- Closes the back of a robot arm's forearm between its two side plates and carries the pull from bending.
- Datum: the wrist axis, with u along the link and n toward its back.
- Side plates: inner faces 104 mm apart, 8 mm thick, back edges at n = 28 mm.
- At u = 0 a round hub of 28 mm radius crosses the link.
- At u = 650 mm the next link turns on its own pivot, with a knuckle of 28 mm radius that must swing freely.
- Two lengthwise webs, 10 mm thick, stand 31 mm apart under this part and end at n = 22 mm.
- Bending moment near the wrist: 690 N·m.
- Outdoors. 10 a year.

As a flat tension flange, this needs no more than a rectangle, laser-cut from the 6061 plate that the rest of the link is welded from. It is 104 mm wide to fit between the sides, and 6 mm thick, so it rests on the webs and ends flush with the sides' back edges.

If it took the whole pull on a lever of 100 mm, that would be 6.9 kN on 624 mm², or 11 MPa. Strength would allow thinner sheet, but 8 and 10 mm plates are welded to it, and thin sheet would pull out of flat.

It starts at u = 17.3 mm, where its lower edge just touches the round hub. The wedge between plate end and hub makes a ready groove for the weld. The far end stops at 618 mm. The next link's knuckle reaches back to 622 mm at the height of its pivot, but curves away from this plate, whose nearest edge clears it by 10.8 mm.

CAD program (build123d, mm):

```python
"""Forearm top. x is u from the wrist axis; z = 0 is the underside, at n = 22."""

import math
from build123d import *

HAND_BOARD_U = 211
BOX_ROOM = (-80, 53, 36)
BOX_END = 11
CHEEK_Y, CHEEK_T = 79, 15
LENGTH = {"boom": 950, "jib": 590, "forearm": 650, "hand": 320}
HALF = {"pedestal": CHEEK_Y + CHEEK_T, "boom": 78, "jib": 69, "forearm": 60, "hand": 51}
LINK_T = 8
TOP_T = 6
KNUCKLE_R = 28
UNDER_TOP = KNUCKLE_R - TOP_T
BOOM_CAMERA_AT = (615, 40)
BOOM_CLIP_AT = (253, 58)
HOOD_SCREWS = [(150, 0), (300, -26), (300, 26)]
HOOD_WAY = (236, 294)
Z = Vector(0, 0, 1)
CUT = Mode.SUBTRACT


def facing(point, out, x=None):
    """The place at point whose z looks along out."""
    return Plane(origin=point, z_dir=out, x_dir=x).location


def grid(dx, dy, centre=(0, 0)):
    return [(centre[0] + a, centre[1] + b) for a in sorted({-dx / 2, dx / 2}) for b in sorted({-dy / 2, dy / 2})]


def level(points, z, shift=(0, 0)):
    return [(x + shift[0], y + shift[1], z) for x, y in points]


def closed(bends):
    """The face inside straights that join bends, each a single point or an arc's three."""
    edges = [Edge.make_three_point_arc(*bend) for bend in bends if len(bend) == 3]
    edges += [Edge.make_line(a[-1], b[0]) for a, b in zip(bends, bends[1:] + bends[:1]) if (a[-1] - b[0]).length > 1e-6]
    return Face(Wire.combine(edges)[0])


def outline(*corners):
    """A polygon through corners (x, y) or (x, y, fillet radius)."""
    points, bends = [Vector(*c[:2]) for c in corners], []
    for k, (corner, p) in enumerate(zip(corners, points)):
        if len(corner) < 3 or not corner[2]:
            bends.append([p])
            continue
        a, b = (points[k - 1] - p).normalized(), (points[(k + 1) % len(points)] - p).normalized()
        half, r = math.acos(a.dot(b)) / 2, corner[2]
        bends.append([p + a * (r / math.tan(half)), p + (a + b).normalized() * (r / math.sin(half) - r), p + b * (r / math.tan(half))])
    return closed(bends)


def panel(x0, x1, y0, y1, r=0):
    return outline((x0, y0, r), (x1, y0, r), (x1, y1, r), (x0, y1, r))


def prism(face, z0, z1, plane=Plane.XY, mode=Mode.ADD):
    extrude(plane.offset(z0) * face, amount=z1 - z0, dir=plane.z_dir, mode=mode)


def block(x0, x1, y0, y1, z0, z1, r=0, mode=Mode.ADD):
    prism(panel(x0, x1, y0, y1, r), z0, z1, mode=mode)


def rods(points, d, length, way=Z, mode=Mode.ADD):
    with Locations(*[facing(p, way) for p in points]):
        Cylinder(d / 2, length, align=(Align.CENTER, Align.CENTER, Align.MIN), mode=mode)


def holes(points, d, depth, out=Z):
    """Holes from points on a face that looks along out."""
    rods(points, d, depth, -out, CUT)


BOX_ENDS = (BOX_ROOM[0] - BOX_END, BOX_ROOM[1] + BOX_END)
BOX_SCREWS = [(x, y) for x in (BOX_ENDS[0] + 4, BOX_ENDS[1] - 4) for y in (-15, 15)]
BOOM_CAMERA_SCREWS = grid(0, 36, (BOOM_CAMERA_AT[0], -BOOM_CAMERA_AT[1]))
link = "forearm"

with BuildPart() as top:
    half, start = HALF[link] - LINK_T, math.sqrt(KNUCKLE_R ** 2 - UNDER_TOP ** 2)
    block(start, LENGTH[link] - (0 if link == "hand" else 32), -half, half, 0, TOP_T)
    if link == "boom":
        holes(level(BOOM_CAMERA_SCREWS, TOP_T), 4, TOP_T)
        holes([(BOOM_CLIP_AT[0], -BOOM_CLIP_AT[1], TOP_T)], 5, TOP_T)
        holes([(BOOM_CAMERA_AT[0], -BOOM_CAMERA_AT[1], TOP_T)], 15, TOP_T)  # cable way
    if link == "hand":
        holes(level(HOOD_SCREWS, TOP_T) + level(BOX_SCREWS, TOP_T, (HAND_BOARD_U, 0)), 4, TOP_T)
        block(*HOOD_WAY, -9, 9, 0, TOP_T, 6, CUT)  # way for a cable

result = top.part
```
